The nozzle of a fire robot's water cannon screws on to this end piece and must come off for service. Let the face that the nozzle's rim meets be the datum. Behind it, at 16 mm, stands a stainless tube of 95 mm outside and 80 mm bore, to which the piece is joined for good. Ahead, the nozzle has a G2 1/2 female thread and a 2 mm rubber ring, 84 mm across, at its mouth. Deeper in, another rubber ring of 62 × 72 mm must be pressed by the piece's end, 24 mm ahead of the datum. The flow is 40 L/s at 8 bar. Pressure pulls the joint apart with up to 3.6 kN, and the nozzle's weight bends it with up to 43 N m. 150 a year, for wet outdoor use.

Weldable to the tube and safe against rust, 304 hollow bar is the plain choice; everything on the piece is round, so it is turned.

The back matches the tube, 95 mm outside and 80 mm inside, and runs 16 mm to a flat shoulder. That face squeezes the outer rubber ring as the nozzle is screwed home.

The thread ends 24 mm ahead, where a flat rim from the 62 mm bore to the 72 mm chamfer presses the inner ring over its full width. A relief of 71.5 mm behind the thread lets the nozzle reach the shoulder.

The bore must therefore narrow from 80 to 62 mm, which it does in a cone over 14 mm rather than in a step. The water then runs at 13 m/s.

The relief is the weakest section, with a 4.75 mm wall and 996 mm². It sees 3.6 MPa from the pull and 2.8 MPa from bending.

CAD program (CadQuery, mm):

```python
"""Outlet nipple. The datum face lies at z = 128, and the nozzle is ahead, toward +z."""

import cadquery as cq

G_2_HALF = (75.184, 2.309)
RELIEF = 4.15  # length of the relief behind this thread
OUTLET_D = 95
OUTLET_BORE = 80
OUTLET_END = 112
NOZZLE_START = 128
NOZZLE_THREAD = 24


(thread, _), end = G_2_HALF, NOZZLE_START + NOZZLE_THREAD

result = (
    cq.Workplane("XZ")
    .moveTo(OUTLET_BORE / 2, OUTLET_END)
    .lineTo(OUTLET_D / 2 - 1, OUTLET_END)
    .lineTo(OUTLET_D / 2, OUTLET_END + 1)
    .lineTo(OUTLET_D / 2, NOZZLE_START)
    .lineTo(71.5 / 2, NOZZLE_START)
    .lineTo(71.5 / 2, NOZZLE_START + RELIEF)
    .lineTo(thread / 2, NOZZLE_START + RELIEF)
    .lineTo(thread / 2, end - 1.5)
    .lineTo(thread / 2 - 1.5, end)
    .lineTo(62 / 2, end)
    .lineTo(62 / 2, NOZZLE_START - 2)
    .close()
    .revolve(360, (0, 0, 0), (0, 1, 0))
)
```
